This level floor in a shop robot's body rests on four M6 posts at (±180, −135) and (±210, 261) mm, x right and y forward from a centreline datum. It carries four M8 columns at (±140, −180) and (±140, 240) with 60 N each, a computer (M4 at x −58 and 178, y −80 and 100), a switch (M4 at x −112 and 2, y −175), fan brackets (M4 at (224, 49 ± 13) and (228, −51 ± 13)) and six 5 mm cover pins at (±69, −235), (±230, 229), (235, 89) and (241, −91). A 280 mm wide tower stands at the left: its side covers fill x −280 to −208, and its cables need the room behind its mast to x −134. The mast's back, at x −196, is tied by M5 at x −176 and −154, y 66. Air and cables must pass, and 5 mm light tape runs round the edge, inside covers 532 mm wide that reach from y −260 to 327.

Nearly everything here is a hole pattern, so the deck is one flat plate: 5052 aluminium, laser-cut, with threads and pin holes finished in a jig.

The thickness is 6 mm. That gives M4 and M5 enough thread without nuts, and an edge that just takes the 5 mm tape. The columns don't stand over the posts but up to 73 mm away. At 60 N that is 4,400 N mm, and over an 80 mm wide strip 4,400 / (80 × 6² / 6) = 9 MPa.

The outline stays 10 mm inside the covers' outside, which leaves room for the tape and lets its light spread.

The bay for the tower is open to the left. A 52 mm wide tongue reaches to 1 mm from the mast and carries the tie's two threads, with a cable way on each side. Small fingers at the bay's ends back the tower's side covers.

An 80 × 44 mm opening passes the main cables, and two 76 mm holes pass air. Slotted pairs hold cable ties.

CAD program (CadQuery, mm):

```python
"""Deck."""

import math
import cadquery as cq


def tan(degrees):
    return math.tan(math.radians(degrees))


def sin(degrees):
    return math.sin(math.radians(degrees))


def cos(degrees):
    return math.cos(math.radians(degrees))


SIDES = (-1, 1)
CLEAR = {3: 3.4, 4: 4.5, 5: 5.5, 6: 6.6, 8: 9}  # clearance holes, ISO 273 medium
WALL = 3  # formed ABS
SEAM = 1  # gap between two covers
BOND, LAP_BOND = 0.1, 0.2  # glue line, and that on formed faces
SHELL_Z = 297
HOOD_Z = 677
LEAN = 5.5  # of the body's sides and rear
TAPER = 2  # the sides close in toward the front
SPLIT_Y = -141  # widest line, where the rear covers end
HALF, REAR_Y, FRONT_Y = 266, -260, 327  # outline at the light strip


def leaned(z):
    return (z - SHELL_Z) * tan(LEAN)


STRIP_PLAN = (HALF, (REAR_Y, 109, 7), (FRONT_Y, 38, 4))
SEAM_PLAN = (HALF - leaned(HOOD_Z), (REAR_Y + leaned(HOOD_Z), 80, 2), (312, 38, 4))
TOWER_X = -280
TOWER_W = 280
TOWER_DRAFT = 3
CHEEK_W = 72
FACE_T, FACE_SETBACK = 2, 2
FACE_X = TOWER_X + FACE_SETBACK + FACE_T  # its inner side
TAB_W = 24
TAB_REACH = 17


def grid(dx, dy, at=(0, 0)):
    """The corners of a rectangle, or the ends of a line if one size is 0."""
    return sorted({(at[0] + i * dx / 2, at[1] + j * dy / 2) for i in SIDES for j in SIDES})


PRESS = 0.02
PLATE_T, PLATE_INSET = 6, 10  # thickness, and how far the edge stays inside the covers' outside
DECK_Z = 286
DECK_TOP = DECK_Z + PLATE_T
POSTS = grid(360, 0, (0, -135)) + grid(420, 0, (0, 261))
COLUMNS = grid(280, 420, (0, 30))
INLET_YS = (-50, 50)
FAN_REACH = 26
FAN_FEET = grid(26, 0, (0, -FAN_REACH))
COLLAR_T, COLLAR_PLAY = 6, 0.5  # foam between bracket and cover
FAN_SETBACK = BOND + COLLAR_T + COLLAR_PLAY
AIR_WAY = 76
DECK_AIR_WAYS = grid(100, 0, (0, 190))
DECK_RISER = (80, 44, 12, (70, -180))
PIN_D = 5
FACE_POST = 40  # standoffs from the spine to the face
SPINE_D = 40
SPINE_X = FACE_X + FACE_POST
SPINE_Y = 26
SPINE_BACK = SPINE_X + SPINE_D
SLOT_YS = (SPINE_Y - 40, SPINE_Y + 40)
ANGLE_W = 40
ANGLE_HOLES = (20, 42)
GRAPHICS_COMPUTER = ((236, 180), (60, 10))  # pitch, at
SWITCH = ((114, 0), (-55, -175))
DECK_TIES = {"right": (202, -55, 90), "corner": (148, -135, 0), "lan": (-100, -70, 90)}


def tie_slots(z, tie, t):
    """Two slots for a cable tie, with a bridge between them; a tie is (x, y, angle of its bundle)."""
    x, y, angle = tie
    w = max(t, 3)
    return (
        cq.Workplane(origin=(x, y, z))
        .transformed(rotate=(0, 0, angle))
        .rarray(1, w + 6, 1, 2)
        .slot2D(w + 5, w)
        .extrude(t)
    )


def corner(outline, end):
    """Centre of an outline's right rear (-1) or right front (1) corner."""
    y, r, bow = outline[1 if end < 0 else 2]
    x = (outline[0] - r / cos(TAPER) - (y - end * r - SPLIT_Y) * tan(TAPER)) / (1 - end * tan(bow / 2) * tan(TAPER))
    return x, y - end * (r + x * tan(bow / 2))


def plan(z, outline, inset=0):
    """The body's level outline at height z: bowed ends, round corners and straight sides."""
    ends = []
    for end, (y, r, bow) in zip(SIDES, outline[1:]):
        cx, cy = corner(outline, end)
        right = [(cx + (r - inset) * cos(a), cy + (r - inset) * sin(a)) for a in (TAPER, end * 45, end * (90 - bow))]
        left = [(-px, py) for px, py in right[::-1]]
        ends.append([*right, (0, y - end * inset), *left])
    rear, front = ends[0], ends[1][::-1]
    return (
        cq.Workplane(origin=(0, 0, z))
        .moveTo(*rear[0])
        .threePointArc(rear[1], rear[2])
        .threePointArc(rear[3], rear[4])
        .threePointArc(rear[5], rear[6])
        .lineTo(*front[0])
        .threePointArc(front[1], front[2])
        .threePointArc(front[3], front[4])
        .threePointArc(front[5], front[6])
        .close()
    )


def flank(outline, y):
    """Half width of an outline along its straight sides."""
    return outline[0] - (y - SPLIT_Y) * tan(TAPER)


def tower_half(x):
    return TOWER_W / 2 - (x - TOWER_X) * tan(TOWER_DRAFT)


def shell_plan(z):
    share = (z - SHELL_Z) / (HOOD_Z - SEAM - SHELL_Z)
    mix = lambda a, b: a + (b - a) * share
    return (mix(STRIP_PLAN[0], SEAM_PLAN[0]), *[tuple(map(mix, a, b)) for a, b in zip(STRIP_PLAN[1:], SEAM_PLAN[1:])])


def on_side(outline, side, y, z, wall=WALL):
    """A place on the glue line inside a cover's side; its y points out."""
    return cq.Location((side * (flank(outline, y) - wall - 2 * BOND), y, z), (0, 0, 1), side * (TAPER - 90))


def on_end(outline, end, x, z, w=TAB_W, wall=WALL):
    """A place on the glue line inside a cover's bowed end; its y points out."""
    y, r, bow = outline[1 if end < 0 else 2]
    radius = corner(outline, end)[0] / sin(bow) + r
    centre = cq.Location((0, y - end * radius, z), (0, 0, 1), 90 - end * (90 + math.degrees(x / radius)))
    return centre * cq.Location((0, radius - wall - BOND - w * w / (8 * radius), 0))


def spot(place, x, y):
    """Where a point of a place lies, seen from above."""
    return (place * cq.Location((x, y, 0))).toTuple()[0][:2]


def tab_holes(tabs, reach=TAB_REACH):
    return [spot(tab, 0, -reach) for tab in tabs]


LAPPED = 2 * WALL + LAP_BOND  # a shell and its diffuser
REAR_PIN_TABS = [on_end(shell_plan(DECK_TOP), -1, x, DECK_TOP, wall=LAPPED) for x in (-70, 70)]
FRONT_PIN_TABS = [on_side(shell_plan(DECK_TOP), side, 230, DECK_TOP, LAPPED) for side in SIDES]
SIDE_PIN_TABS = [on_side(shell_plan(DECK_TOP), 1, y, DECK_TOP, LAPPED) for y in (-90, 90)]


def fan_stand(y, z):
    """Where a fan's bracket stands on the deck, along the right side; its y points out."""
    return cq.Location((flank(shell_plan(z), y) - WALL - FAN_SETBACK, y, z), (0, 0, 1), TAPER - 90)


def fan_feet(*brackets):
    return [spot(at, *hole) for at in brackets for hole in FAN_FEET]


INLET_BRACKETS = [fan_stand(y, DECK_TOP) for y in INLET_YS]


def unit_holes(*units):
    return [hole for pitch, at in units for hole in grid(*pitch, at)]


ANGLE_FEET = [(SPINE_BACK + d, SLOT_YS[1]) for d in ANGLE_HOLES]
DECK_TAPS = {4: unit_holes(GRAPHICS_COMPUTER, SWITCH) + fan_feet(*INLET_BRACKETS), 5: ANGLE_FEET}
DECK_PINS = tab_holes(REAR_PIN_TABS + FRONT_PIN_TABS + SIDE_PIN_TABS)


def tower_bay(z, t):
    """Cut-out in the deck for the tower, with a cable way on each side of the angle's tongue, and a finger that backs each cheek."""
    edge, deep, half = SPINE_BACK + 1, SPINE_BACK + 62, TOWER_W / 2 + 2
    tongue = [SLOT_YS[1] + side * (ANGLE_W / 2 + 6) for side in SIDES]
    cheek = TOWER_X + CHEEK_W
    inner = tower_half(cheek) - WALL - SEAM / 2
    front = [(deep, 122), (cheek - 12, 122), (cheek - 12, inner), (cheek + 6, inner), (cheek + 6, half), (TOWER_X - 20, half)]
    points = [*[(x, -y) for x, y in front[::-1]], (deep, tongue[0]), (edge, tongue[0]), (edge, tongue[1]), (deep, tongue[1]), *front]
    return cq.Workplane(origin=(0, 0, z)).polyline(points).close().extrude(t).edges("|Z").fillet(4)


deck = plan(DECK_Z, STRIP_PLAN, PLATE_INSET).extrude(PLATE_T)
deck = deck.cut(tower_bay(DECK_Z, PLATE_T))

riser_w, riser_h, riser_r, riser_at = DECK_RISER
deck = deck.cut(
    cq.Workplane(origin=(*riser_at, DECK_Z)).rect(riser_w, riser_h).extrude(PLATE_T).edges("|Z").fillet(riser_r)
)

for tie in DECK_TIES.values():
    deck = deck.cut(tie_slots(DECK_Z, tie, PLATE_T))

for d, points in (*DECK_TAPS.items(), (PIN_D - PRESS, DECK_PINS), (CLEAR[6], POSTS), (CLEAR[8], COLUMNS), (AIR_WAY, DECK_AIR_WAYS)):
    deck = deck.cut(cq.Workplane(origin=(0, 0, DECK_Z)).pushPoints(points).circle(d / 2).extrude(PLATE_T))

result = deck
```
